Each hand lever of the trainer adjusts for reach: a bar carrying the handle slides out of the lever by 200 mm, in steps of 25.

Measure from the lever's open end. Inside it is a plastic bush with a 28.8 mm bore, 145 mm deep. A hand knob enters from below, 122 mm in. Its M10 screw ends in a dog point 7 mm in diameter and 3 mm long, and must lock the bar, stop it turning and keep it from being pulled out. Outside, with the bar home, the handle's head starts at 26 mm. It has a 20 mm bore, 25 mm deep, and a 6 mm cross pin at 38 mm, square to the knob's screw.

The patient's hand acts 144 mm beyond the lever's end with the bar home and 344 mm with it out, with up to 400 N in any direction. The bar is handled and wiped daily. 600 a year.

Fully out, the hand puts 400 × 0.344 = 138 N·m on the bar at the lever's mouth. A solid 28.575 mm bar of 6061-T6 takes it at about 80 MPa, even with the groove cut away. Aluminium keeps the moving lever light and needs no paint that would wear off in the bush.

The bar is turned, with a 20 mm spigot 24 mm long for the handle's head and a reamed 6 mm hole for its pin. The main length is 366 mm, so 140 mm still lies in the bush at full reach.

One milled groove, 10.6 mm wide, does three jobs. The knob's screw runs in it, which keeps the handle upright, and its two ends stop the travel at 0 and 200 mm. Nine dimples in its floor, 7.2 mm wide and 25 mm apart, take the dog point. The bar is then locked by shape and not by friction alone.

The part in FreeCAD (millimetres):

```python
"""Slide bar. The knob's screw runs in the groove toward +x: it keeps the bar upright and ends its travel; drawn tight, its point stands in one of the dimples."""

import FreeCAD as App
import Part
from FreeCAD import Vector

CHAMFER = 0.5
SLIDE_STEP = 25
DIMPLE = (7.2, 3.3)
SLIDE_D = 28.575
SLIDE_TRAVEL = 200
KNOB_X = -122
GROOVE_FLOOR = 10
HEAD_X = 26
SPIGOT_D = 20


def drill(at, way, d, depth):
    """The room that a drill takes, from at along way."""
    return Part.makeCylinder(d / 2, depth, at, way)


def link_shape(a, b, width):
    r = width / 2
    side = Vector(0, r, 0)
    end = Vector(0, 0, r)
    edges = [
        Part.LineSegment(a - side, b - side).toShape(),
        Part.Arc(b - side, b + end, b + side).toShape(),
        Part.LineSegment(b + side, a + side).toShape(),
        Part.Arc(a + side, a - end, a - side).toShape(),
    ]
    return Part.Face(Part.Wire(edges))


SLIDE_START = KNOB_X - SLIDE_TRAVEL - 18
HEAD_PIN = HEAD_X + 12
SPIGOT_L = 24
GROOVE_ENDS, GROOVE_W = (KNOB_X - SLIDE_TRAVEL, KNOB_X), 10.6
DIMPLES = [Vector(GROOVE_FLOOR, 0, KNOB_X - z) for z in range(0, SLIDE_TRAVEL + 1, SLIDE_STEP)]


def slide_bar_blank():
    bar = Part.makeCylinder(SLIDE_D / 2, HEAD_X - SLIDE_START, Vector(0, 0, SLIDE_START))
    bar = bar.makeChamfer(CHAMFER, [e for e in bar.Edges if isinstance(e.Curve, Part.Circle)])
    spigot = Part.makeCylinder((SPIGOT_D - 0.04) / 2, SPIGOT_L, Vector(0, 0, HEAD_X))
    top = [e for e in spigot.Edges if e.CenterOfMass.z > HEAD_X + SPIGOT_L - 0.01]
    spigot = spigot.makeChamfer(CHAMFER, top)
    return bar.fuse(spigot).removeSplitter()


part = slide_bar_blank()
groove = link_shape(*[Vector(GROOVE_FLOOR, 0, z) for z in GROOVE_ENDS], GROOVE_W)
part = part.cut(groove.extrude(Vector(10, 0, 0)))
part = part.cut([drill(at, Vector(-1, 0, 0), *DIMPLE) for at in DIMPLES])
part = part.cut(drill(Vector(0, -SLIDE_D, HEAD_PIN), Vector(0, 1, 0), 6, 2 * SLIDE_D))

result = part.removeSplitter()
Part.show(result)
```
